Under a rail cart's frame, each of four wheel units needs two seats, which run across the cart 112 mm before and behind the unit's swivel axis, below 50 mm wide steel box beams, with 3 mm walls and 6 mm corner radii, that reach from 97 mm inboard of that axis to a skirt 140 mm outboard. Every seat takes two M12 screws, 88 mm inboard and outboard of the axis, which enter it by 15 mm on some units and 17.5 mm on others, and on some units it also backs a sliding plate whose edge travels to 138 mm outboard. One unit can press up with 11 kN on its pair of seats, all eight faces must lie in one plane 18 to 22 mm below the beams, and 240 seats are needed a year.

Eight faces in one plane cannot be had from welded parts as they come, so the seat needs stock to mill. I saw it from 40 x 20 mm S235 flat, weld it under the beams, then face, drill and tap all eight in one set-up. The finished pad is 19 mm thick. Past the longer screw's 17.5 mm that leaves 1.5 mm, too little for the tap's lead, so I drill and tap on through the beam's 3 mm wall.

It runs from 138 mm outboard, where the sliding plate's edge ends its travel, to 108 mm inboard, 20 mm past the screw: 246 mm in all. The width of 40 mm leaves 5 mm of beam on each side for the weld. The beam's flat is only 38 mm wide, so this is a 3 mm fillet with its toe on the rounded corner.

Half of 11 kN spread over this face is well under 1 MPa, so flatness governs the pad, not strength.

The part in OpenSCAD (millimetres):

```openscad
// Swivel pad. Its milled face is z = 0, +x points inboard from the swivel axis, and y = 0 lies 112 from that axis.

$fn = 96;

pad_out = 138;
pad_in = 108;
pad_w = 40;
pad_t = 19;
pad_x = 88;
pad_l = pad_out + pad_in;
hole_d = 12;
eps = 0.01;

function two_feet(pitch, x = 0, y = 0) = [[x - pitch / 2, y], [x + pitch / 2, y]];

// Round holes through the pad.
module holes(points, d) {
    for (p = points)
        translate([p[0], p[1], -eps])
            cylinder(d = d, h = pad_t + 2 * eps);
}

difference() {
    translate([-pad_out, -pad_w / 2, 0])
        cube([pad_l, pad_w, pad_t]);
    holes(two_feet(2 * pad_x), hole_d);
}
```
